Developer and rinse water flung off a spinning plate, whose corners sweep a radius of 108 mm about 20 mm below the deck, must be caught and led to a drain by gravity. The catcher is welded into a deck opening of 284.4 mm, centred on the spindle, and must take the deck's own spills; its floor lies 66 mm below the deck and receives, in mm from the axis (x right, y rear), a central collar with a flange 60 across and 1.21 thick, an exhaust pipe of 25.4 at (-48, 0) that rises 20 above the floor, a drain pipe of 19.05 at (0, 48), an M10 level switch at (16, -45), and two 6 mm post spigots at (-39.6, 37.6) and (-9.9, -53.7). It meets 2.38% TMAH and is washed daily; 150 are needed a year.

A round, seamless shape in 304 suits spinning: one mandrel is enough for 150 a year, and there is no seam to trap developer. The sheet is 1.21 mm, equal to the collar's flange, so both edges melt evenly in the weld.

The wall is upright at 141 mm radius, 33 mm outside the plate's corners. From 22 mm above the floor a cone of 16° leads liquid inward. The floor is flat inside about 64 mm radius, because pipes, switch and posts must stand square; the outermost hole reaches 60.7 mm. Both inside corners have a 10 mm radius, which wipes clean.

The rim has no lip and ends level with the deck, so spills run in. Holes are drilled after spinning, and the part is passivated after welding.

The part in FreeCAD (millimetres):

```python
"""Bowl."""

import math

import FreeCAD as App
import Part
from FreeCAD import Vector

SHEET = 1.21  # 18 gauge stainless
BEND_R = 1.3
BOWL_R, BOWL_WALL_H, BOWL_CORNER = 141, 44, 10  # its rim is flush, so that the deck drains into it
BOWL_DEPTH, BOWL_FLAT_R = 66, 66
COLLAR_FLANGE_D = 60
BOWL_INSIDE = [(BOWL_R, BOWL_DEPTH), (BOWL_R, BOWL_DEPTH - BOWL_WALL_H, BOWL_CORNER), (BOWL_FLAT_R, 0, BOWL_CORNER), (COLLAR_FLANGE_D / 2, 0)]
EXHAUST_D = 25.4
DRAIN_D = 19.05
EXHAUST_AT = (-48, 0)
DRAIN_AT = (0, 48)
SUMP_AT = (16, -45)
BAFFLE_TURN = 198
BAFFLE_POSTS = [(26, -48), (26, 48)]
BAFFLE_SPIGOT = 6
PORT_HOLE = 10.5


def outline(*corners):
    """A face through corners (x, y), or (x, y, radius) where they are rounded."""
    points = [Vector(*corner[:2]) for corner in corners]
    bends = []
    for i, corner in enumerate(corners):
        point = points[i]
        if len(corner) == 2:
            bends.append((point, None, point))
            continue
        radius = corner[2]
        back = (points[i - 1] - point).normalize()
        on = (points[(i + 1) % len(points)] - point).normalize()
        half = back.getAngle(on) / 2
        reach = radius / math.tan(half)
        middle = point + (back + on).normalize() * (radius / math.sin(half) - radius)
        bends.append((point + back * reach, middle, point + on * reach))
    edges = []
    for (start, middle, end), following in zip(bends, bends[1:] + bends[:1]):
        if middle is not None:
            edges.append(Part.Arc(start, middle, end).toShape())
        edges.append(Part.LineSegment(end, following[0]).toShape())
    return Part.Face(Part.Wire(edges))


def both_faces(points, thick=SHEET, radius=BEND_R):
    """The corners of both faces of a sheet that lies to the left of points. A point's third value is its own radius."""
    ways = [(Vector(*b[:2]) - Vector(*a[:2])).normalize() for a, b in zip(points, points[1:])]
    near, far = [], []
    for point, before, after in zip(points, ways[:1] + ways, ways + ways[-1:]):
        shift = (before + after) * (thick / (1 + before.dot(after)))
        turn = before.cross(after).z
        near.append(tuple(point[:2]))
        far.append((point[0] - shift.y, point[1] + shift.x))
        if abs(turn) > 1e-6:
            own = point[2] if len(point) == 3 else radius + thick * (turn > 0)
            near[-1] += (own,)
            far[-1] += (own - math.copysign(thick, turn),)
    return near, far


def folded(points, thick=SHEET, radius=BEND_R):
    """The section of a sheet that lies to the left of points."""
    near, far = both_faces(points, thick, radius)
    return outline(*near, *far[::-1])


section = folded(BOWL_INSIDE).rotated(Vector(0, 0, 0), Vector(1, 0, 0), 90)
bowl = section.revolve(Vector(0, 0, 0), Vector(0, 0, 1), 360)

holes = [(Vector(*at), d) for at, d in ((EXHAUST_AT, EXHAUST_D), (DRAIN_AT, DRAIN_D), (SUMP_AT, PORT_HOLE))]
turned = App.Rotation(Vector(0, 0, 1), BAFFLE_TURN)
holes += [(turned.multVec(Vector(*at)), BAFFLE_SPIGOT) for at in BAFFLE_POSTS]
for at, d in holes:
    bowl = bowl.cut(Part.makeCylinder(d / 2, 4 * SHEET, at - Vector(0, 0, 2 * SHEET)))

result = bowl
Part.show(result)
```
